- Job: props the outer rim of a transfer cart's wheel seat against the deck above it.
- The seat is a level 10 mm plate that stands 40 mm out from the face of the side beam's web. A bearing housing pushes up against its underside, partly outside the web, with up to 14 kN.
- Datum is the seat's top: the deck's underside is 291 mm above it, and the deck's edge is also 40 mm out.
- Along the cart, the middle is 10 mm from the axle's centre. A window for a nut opens in the web 67 mm from the axle and must stay free.
- Painted frame, indoors; 60 a year.

A strut between seat and deck, joined to the web along its whole height, is all this needs. I make it a plain rectangle of 10 mm S235, laser cut with the other frame plates and welded in.

It is 291 high, to touch both seat and deck. At 38 wide it stops 2 mm short of their edges, which leaves a ledge for the weld. If it took the housing's whole 14 kN, the stress would be 14,000 / (38 x 10) = 37 MPa. The weld to the web keeps so thin a strip from buckling. Being 10 thick, it ends 15 from the axle's centre, well short of the nut's window.

CAD program (build123d, mm):

```python
"""Front rib, drawn lying flat: Y = 0 is the seat's top and +Y is up; X runs across the cart and Z along it, both from the rib's middle.

DECK_Z and AXLE_Z are heights in the cart, not above the seat.
"""

from build123d import *

DECK_Z = 570
DECK_T = 8
PLATE_T = 10
AXLE_Z = 170
SEAT_OFF = 90
SEAT_T = 10
SHIM_T = 1  # nominal pack between the bearing housing's foot and the seat, chosen to square the axle
RIB_W = 38
UNDER_Z = DECK_Z - DECK_T
SEAT_Z = AXLE_Z + SEAT_OFF + SHIM_T
SEAT_TOP = SEAT_Z + SEAT_T
FROM_BOTTOM = (Align.CENTER, Align.MIN)
width = RIB_W
height = UNDER_Z - SEAT_TOP
thickness = PLATE_T

with BuildPart() as bar:
    with BuildSketch():
        Rectangle(width, height, align=FROM_BOTTOM)
    extrude(amount=thickness / 2, both=True)

result = bar.part
```
